A guitar pedal's painted, textured top needs a smooth, bright cover plate that the control nuts can tighten on. Quantity: 10,000 a year.

Measure from the centre of the top, x towards the foot end. The flat area is 105.6 x 54.6 mm. These come up through it:

- M7 bushes at (-41, 0), (-23.5, 14) and (-23.5, -14), standing 5 mm above the top; each needs 2.5 mm for washer and nut
- an M12 bush at (23.3, 0)
- a 3 mm lamp at (-11, 0)

M3 threaded holes lie on a 97 x 46 mm grid. The plate must hide three 3 mm openings at (-41, 7.8), (-23.5, 6.2) and (-23.5, -21.8).

A stamp of 500 N reaches the plate through a 17 mm washer round the M12 bush. Shoes scuff it.

The top underneath carries the load, so the plate only has to resist crushing: 500 N over the washer's ring of about 104 mm² is 5 MPa. Aluminium 5052 sheet of 0.76 mm is ample and leaves 1.7 mm of the M7 bushes to spare above the nuts.

At 104 x 53 mm it stays 0.8 mm inside the flat area all round, so its edge never rides up on the housing's rounded edge. The corners have a 3.5 mm radius.

A compound die pierces and blanks it in one stroke, which keeps the holes true to the outline. Holes are 7.5 mm for the M7 bushes, 12.5 for the M12, and 3.4 for lamp and screws. The screw holes keep 1.8 mm of metal to the edge, more than twice the thickness, so the edge does not bulge. There is no hole over the three openings. Tumbling takes off the burr, and clear anodising hardens the bright face.

The model, in CadQuery:

```python
"""Faceplate."""

import cadquery as cq

PLATE_T, PLATE_GRID = 0.76, (97, 46)
PLATE, PLATE_R = (104, 53), 3.5
BUTTON_HOLE = 3.4
POTS = {"Gain": (-41, 0, 90), "Level": (-23.5, -14, -90), "Tone": (-23.5, 14, -90)}
SWITCH_X = 23.3
LED_X = -11
POT_HOLE = 7.5
SWITCH_HOLE = 12.5
LED_HOLE = 3.4

result = (
    cq.Workplane("XY")
    .box(*PLATE, PLATE_T, centered=(True, True, False))
    .edges("|Z")
    .fillet(PLATE_R)
)

TOP_HOLES = {POT_HOLE: [p[:2] for p in POTS.values()], SWITCH_HOLE: [(SWITCH_X, 0)], LED_HOLE: [(LED_X, 0)]}

for d, places in TOP_HOLES.items():
    result = result.cut(cq.Workplane("XY").pushPoints(places).circle(d / 2).extrude(PLATE_T))

result = result.cut(
    cq.Workplane("XY").rarray(*PLATE_GRID, 2, 2).circle(BUTTON_HOLE / 2).extrude(PLATE_T)
)
```
